This rod pushes a rice seedling off a claw, about 170 times a minute, in muddy water.

- It slides 15 mm in a bronze bush of 10 mm bore and 38 mm length, behind a rubber seal for 10 mm.
- Datum: the middle of the lever's head, which is 7 mm round and drives the rod from below. The head rises to 0.5 mm above the rod's axis. With the rod right out, the bush begins 9.4 mm ahead of the datum.
- A fork with a 6 mm hole, 8 mm thick, sits on the rod from 96 mm ahead of the datum. It is silver-brazed on by induction, which leaves the rest of the rod hard, before the rod goes in tail first through seal and bush.
- A spring, 10 mm outside and 7.6 mm inside, pushes from 12 mm behind the datum with up to 49 N. Its shortest length is 32 mm.
- 4,800 a year.

Grit and water reach the front of the rod, and the seal and bush need it smooth. So it is 420 stainless, turned, hardened and ground to 9.95 mm, which leaves 0.05 mm in the bush.

The lever needs a pocket that works both ways. A single notch 7.3 mm wide gives its head 0.3 mm of play. It is cut 1 mm past the axis, because the head rises 0.5 mm past it. That leaves 4 mm of the rod's thickness, enough for 49 N. The notch ends 3.65 mm ahead of the datum. Its edges pass through the seal when the rod is fitted, and sharp ones can cut the lip. So all its outer edges, along the rod and across it, are rounded by 0.5 mm, which still leaves 5.2 mm to the bush at full stroke.

Behind it the full diameter ends in a shoulder for the spring. A 6.5 mm tail, 28 mm long, runs on inside the coils and keeps them from buckling, yet stays 4 mm short of the spring's far end. At the front, a 5.95 mm spigot 8 mm long takes the fork.

The part in CadQuery (millimetres):

```python
"""Push rod. z runs ahead along its axis, from level with the middle of the lever's head; the lever comes from -y."""

import cadquery as cq

RUN = 0.05  # a running shaft is this much under its hole
ROD_D = 10
ROD_TAIL = 12
ROD_NECK = 96
FORK_T = 8
ROD_NOTCH = 7.3
NOTCH_EDGE = 0.5  # round, for the seal's lip
SPRING_GUIDE = 28

# its mouth flares, which rounds the rod's edges
end, rim = ROD_NOTCH / 2, (ROD_D - RUN) / 2 + 0.001  # a hair outside the rod, for a clean cut
notch = (
    cq.Workplane("XZ")
    .moveTo(0, -end)
    .lineTo(rim - NOTCH_EDGE, -end)
    .tangentArcPoint((NOTCH_EDGE, -NOTCH_EDGE))
    .lineTo(rim, -end - 1)
    .lineTo(rim + 1, -end - 1)
    .lineTo(rim + 1, end + 1)
    .lineTo(rim, end + 1)
    .lineTo(rim, end + NOTCH_EDGE)
    .tangentArcPoint((-NOTCH_EDGE, -NOTCH_EDGE))
    .lineTo(0, end)
    .close()
    .revolve(360, (0, 0), (0, 1))
)
back = (
    cq.Workplane("XY", origin=(0, 1, 0))
    .box(2 * 4.7, ROD_D - 1, 2 * ROD_D, centered=(True, False, True))
    .edges()
    .fillet(NOTCH_EDGE)
)
notch = notch.cut(back)  # the rod's back, which stays

lead = 0.5
guide_r, rod_r, neck_r = 6.5 / 2, (ROD_D - RUN) / 2, (6 - RUN) / 2
start, tip = -ROD_TAIL - SPRING_GUIDE, ROD_NECK + FORK_T
piece = (
    cq.Workplane("XZ")
    .polyline([
        (0, start),
        (guide_r - lead, start),
        (guide_r, start + lead),
        (guide_r, -ROD_TAIL),
        (rod_r - lead, -ROD_TAIL),
        (rod_r, -ROD_TAIL + lead),
        (rod_r, ROD_NECK - lead),
        (rod_r - lead, ROD_NECK),
        (neck_r, ROD_NECK),
        (neck_r, tip - lead),
        (neck_r - lead, tip),
        (0, tip),
    ])
    .close()
    .revolve(360, (0, 0), (0, 1))
    .cut(notch)  # the one tooth gap in which the lever stands
)

result = piece
```
